Twelve coils of a servo motor end in 24 terminals, which one flat part must join to three phase leads before the whole is potted. Datum: motor axis.

- Terminals 1 mm across at radius 28.9 mm, every 15 degrees from 7.5, soldered.
- Housing bore 62 mm; a 13 mm shaft turns in the middle, with a skin of resin round the opening.
- Phase leads, 1.5 mm over their insulation, are soldered at radius 15 mm, at 292.5, 322.5 and 352.5 degrees.
- Thermal switches lie beneath at 180, 210 and 240 degrees. Their leads belong to a low-voltage circuit, must come up past the part near radius 15 mm, and must stay away from the phases.
- 7.4 A rms at peak, 460 V drive, about 125 °C.
- 5,000 a year.

Wiring 24 ends by hand invites mistakes, so a printed board does it. FR4, 1.6 mm thick, is etched, drilled and routed to a ring.

The outside is 61 mm, which drops into the bore with 0.5 mm all round and leaves nearly 1 mm of board beyond the terminal holes. These are 1.3 mm, so 24 pins find their holes together and solder can rise round them. The 24 mm opening clears the shaft widely, with room for the resin, and leaves 2.3 mm of board inside the three phase holes.

On the switches' side, a bay centred on 210 degrees widens the opening to 19 mm radius over 60 degrees. The switch leads rise there through free space, about 13 mm from the nearest phase hole, and touch no copper.

The part in CadQuery (millimetres):

```python
"""Connection ring."""

from math import cos, radians, sin
import cadquery as cq

POWER_SIDE = 315
TEETH = 12
TOOTH_PITCH = 360 / TEETH
TERMINAL_R = 28.9
RING_D = 61
RING_BORE = 24
RING_T = 1.6
TERMINAL_HOLE, LEAD_HOLE, LEAD_PAD_R, RING_BAY = 1.3, 1.3, 15, (13, 12, 2 * TOOTH_PITCH)
PHASE_PADS = [POWER_SIDE + (k - 0.75) * TOOTH_PITCH for k in range(3)]
SWITCH_ANGLES = [k * TOOTH_PITCH for k in (6, 7, 8)]  # one on each phase


def polar(radius, angle):
    return radius * cos(radians(angle)), radius * sin(radians(angle))


def around(radius, count, start=0):
    return [polar(radius, start + k * 360 / count) for k in range(count)]


TERMINALS = around(TERMINAL_R, 2 * TEETH, TOOTH_PITCH / 4)


def lead_window(radius, width, arc, side):
    inner, outer = radius - width / 2, radius + width / 2
    start, end = side - arc / 2, side + arc / 2
    return (
        cq.Workplane("XY")
        .moveTo(*polar(outer, start))
        .threePointArc(polar(outer, side), polar(outer, end))
        .tangentArcPoint(polar(inner, end), relative=False)
        .threePointArc(polar(inner, side), polar(inner, start))
        .tangentArcPoint(polar(outer, start), relative=False)
        .close()
        .extrude(RING_T)
    )


def make_connection_ring():
    ring = cq.Workplane("XY").circle(RING_D / 2).circle(RING_BORE / 2).extrude(RING_T)
    # The bay keeps the thermal switches' leads away from the copper
    ring = ring.cut(lead_window(*RING_BAY, SWITCH_ANGLES[1]))
    return (
        ring.faces(">Z")
        .workplane(origin=(0, 0, 0))
        .pushPoints(TERMINALS)
        .hole(TERMINAL_HOLE)
        .faces(">Z")
        .workplane(origin=(0, 0, 0))
        .pushPoints([polar(LEAD_PAD_R, angle) for angle in PHASE_PADS])
        .hole(LEAD_HOLE)
    )


result = make_connection_ring()
```
